Needed: the carrier of a small gear motor that turns a cabin door through a toothed belt. The motor hangs through a window in a 4 mm aluminium roof. Datum: the motor's shaft axis; x points to the door's pulley, 74.8 mm away.

- Motor, 160 g: gearbox face 46 × 32 mm, with M3 threads at x = −25 and 8, y = ±9, and a round boss 10 mm across and 0.8 mm high on the axis.
- Window: 36 mm wide across the belt, from x = −80 to 19.
- Roof threads: M4 at x = −8.5, y = ±25.
- The belt must be tensioned by moving the motor 2 mm either way.
- The pulleys above are up to 32 mm across; the fixings must stay reachable with the belt on.
- Door torque 0.5 N m, at a pulley of 14.3 mm radius.
- Annual quantity: 2,000.

The belt pulls with 0.5 / 0.0143 = 35 N plus its pretension, and the motor weighs little, so a flat plate is enough. I cut it by laser from 2 mm mild steel, tumble it and zinc plate it.

It measures 48 × 64 mm. Across the belt it overlaps the 36 mm window by 14 mm on each side, which is where it bears on the roof and slides.

The two roof screws pass through slots along the belt's direction, 4.5 mm wide with 5 mm of travel, so the motor moves 2.5 mm either way. At 25 mm from the middle the screw heads lie outside the 32 mm pulleys, and a key reaches them with the belt in place.

Four 3.4 mm holes take the motor's M3 screws. A 10.5 mm hole lets the gearbox's boss through, so its face lies flat on the plate.

The model, in FreeCAD:

```python
"""Motor plate. Carries a door motor in the roof's window; it slides under two screws beside the belt, to tension it."""

import FreeCAD as App
import Part
from FreeCAD import Vector

THIN = 2
MOTOR_HOLES = [(x, y) for x in (-25, 8) for y in (-9, 9)]  # 46 x 32 worm gearbox
MOTOR_PLATE = (48, 64)
MOTOR_PLATE_SCREWS = 50
MOTOR_SLIDE = 5
CLEAR = {3: 3.4, 4: 4.5, 5: 5.5, 6: 6.6, 10: 10.5}  # clearance holes for metric screws
MOTOR_PLATE_X = sum(x for x, _ in MOTOR_HOLES) / len(MOTOR_HOLES)


def holes(*patterns):
    """The holes of a plate: pairs of a diameter and its places."""
    return [Part.makeCylinder(d / 2, THIN, Vector(x, y, 0)) for d, places in patterns for x, y in places]


def slot(x, y, length, d):
    """A slot along x, with its length between the centres of its ends."""
    h, r = length / 2, d / 2
    outline = [
        Part.LineSegment(Vector(x - h, y - r, 0), Vector(x + h, y - r, 0)),
        Part.Arc(Vector(x + h, y - r, 0), Vector(x + h + r, y, 0), Vector(x + h, y + r, 0)),
        Part.LineSegment(Vector(x + h, y + r, 0), Vector(x - h, y + r, 0)),
        Part.Arc(Vector(x - h, y + r, 0), Vector(x - h - r, y, 0), Vector(x - h, y - r, 0)),
    ]
    return Part.Face(Part.Wire([c.toShape() for c in outline])).extrude(Vector(0, 0, THIN))


width, height = MOTOR_PLATE
plate = Part.makeBox(width, height, THIN, Vector(MOTOR_PLATE_X - width / 2, -height / 2, 0))
plate = plate.makeFillet(4, [e for e in plate.Edges if e.BoundBox.ZLength > THIN / 2])
slots = [slot(MOTOR_PLATE_X, y, MOTOR_SLIDE, CLEAR[4]) for y in (-MOTOR_PLATE_SCREWS / 2, MOTOR_PLATE_SCREWS / 2)]
plate = plate.cut(slots + holes((CLEAR[3], MOTOR_HOLES), (10.5, [(0, 0)])))

result = plate
Part.show(result)
```
